Inside a drone's sealed body a video processor gives off 4 W, which has to leave through the 3 mm top plate without a fan. The plate has a window 34 mm wide and 50 mm long; measure from its centre, at the plate's outer face. The processor's board must hang with its mounting face 3.5 mm below that level, on four M2 screws at 25.5 mm square. Its 17 x 26 mm chip stands 2.7 mm above the board and touches through a 1 mm thermal pad that wants squeezing by a fifth. M3 screws come up through the plate at 42 x 88 mm. Payload pillars up to 8 mm across stand 30 mm to each side, 76 mm ahead and 84 mm behind, and a payload may cover everything 25 mm above the plate. Keep the rise near 25 K in still air, and keep rain out. We make 5,000 a year.

The same section serves the whole length, so this is an aluminium extrusion, then sawn, milled and tapped. It is 48 x 104 mm, which laps the window by at least 7 mm for a bed of sealant and ends 20 mm short of the pillars.

A 2 mm base carries six fins between two 6 mm rails. At 11 mm high it leaves 14 mm of air under a payload. Its upper surface is about 0.0155 m²; at 10 W/m²K that sheds 4 W with a rise of 26 K.

Two ribs below pass through the window and carry the board. They drop 3.5 mm, which leaves 0.8 mm for the pad and gives the M2 threads 4.2 mm of depth without breaking through the base. They are milled back to 44 mm long to fit the window. The M3 threads go 6 mm into the rails, also blind, so no hole lets water in.

The model, in CadQuery:

```python
"""Heat spreader."""

import cadquery as cq

SINK_LENGTH = 104
SINK_HALF = 24
SINK_HEIGHT = 11
SINK_BASE = 2
SINK_RAIL = 6
SINK_FINS = [(2.6, 1.6, 6), (7.6, 1.6, 6.8), (12.75, 2.4, 8.5)]  # x, thickness, height
SINK_RIB, SINK_RIB_DROP, SINK_RIB_LENGTH = 5.5, 3.5, 44
SINK_SCREWS = (42, 88)
VIDEO_HOLES = 25.5  # M2 on 25.5
VIDEO_SCREWS = (VIDEO_HOLES, VIDEO_HOLES)


def symmetric(half):
    return half + [(-x, y, radius) for x, y, radius in reversed(half)]


def outline(corners):
    """A closed sketch through corners (x, y, radius)."""
    points = [corner[:2] for corner in corners]
    sketch = cq.Sketch().polygon(points + points[:1])
    for x, y, radius in corners:
        sketch = sketch.reset().vertices(cq.selectors.NearestToPointSelector((x, y, 0))).fillet(radius)
    return sketch.reset()


def spreader_section():
    """Corners of the extrusion: two rails, fins that dip toward the middle, and two ribs below for the video processor."""
    rib, rail = VIDEO_HOLES / 2, SINK_HALF - SINK_RAIL
    half = [(rib - SINK_RIB / 2, 0, 0.5), (rib - SINK_RIB / 2, -SINK_RIB_DROP, 0.5), (rib + SINK_RIB / 2, -SINK_RIB_DROP, 0.5), (rib + SINK_RIB / 2, 0, 0.5), (SINK_HALF, 0, 0.5),
            (SINK_HALF, SINK_HEIGHT, 1), (rail, SINK_HEIGHT, 0.8), (rail, SINK_BASE, 0.8)]
    for x, thickness, height in reversed(SINK_FINS):
        half += [(x + thickness / 2, SINK_BASE, 0.8), (x + thickness / 2, height, 0.5), (x - thickness / 2, height, 0.5), (x - thickness / 2, SINK_BASE, 0.8)]
    return symmetric(half)


SINK_TAPS = {3: (SINK_SCREWS, 0, 2.5, 7, 6), 2: (VIDEO_SCREWS, -SINK_RIB_DROP, 1.6, 5, 4.2)}  # spacing, face, drill, its depth, thread depth

sink = cq.Workplane("XZ").placeSketch(outline(spreader_section())).extrude(SINK_LENGTH / 2, both=True)
sink = sink.cut(
    cq.Workplane("XY", origin=(0, 0, -SINK_RIB_DROP))
    .rarray(1, SINK_LENGTH, 1, 2)
    .box(2 * SINK_HALF, SINK_LENGTH - SINK_RIB_LENGTH, SINK_RIB_DROP, centered=(True, True, False))
)
for size, (spacing, face, drill, depth, thread) in SINK_TAPS.items():
    places = cq.Workplane("XY", origin=(0, 0, face)).rarray(*spacing, 2, 2)
    sink = sink.cut(places.circle(size / 2).extrude(thread, combine=False))
    sink = sink.cut(places.circle(drill / 2).extrude(depth, combine=False))

result = sink
```
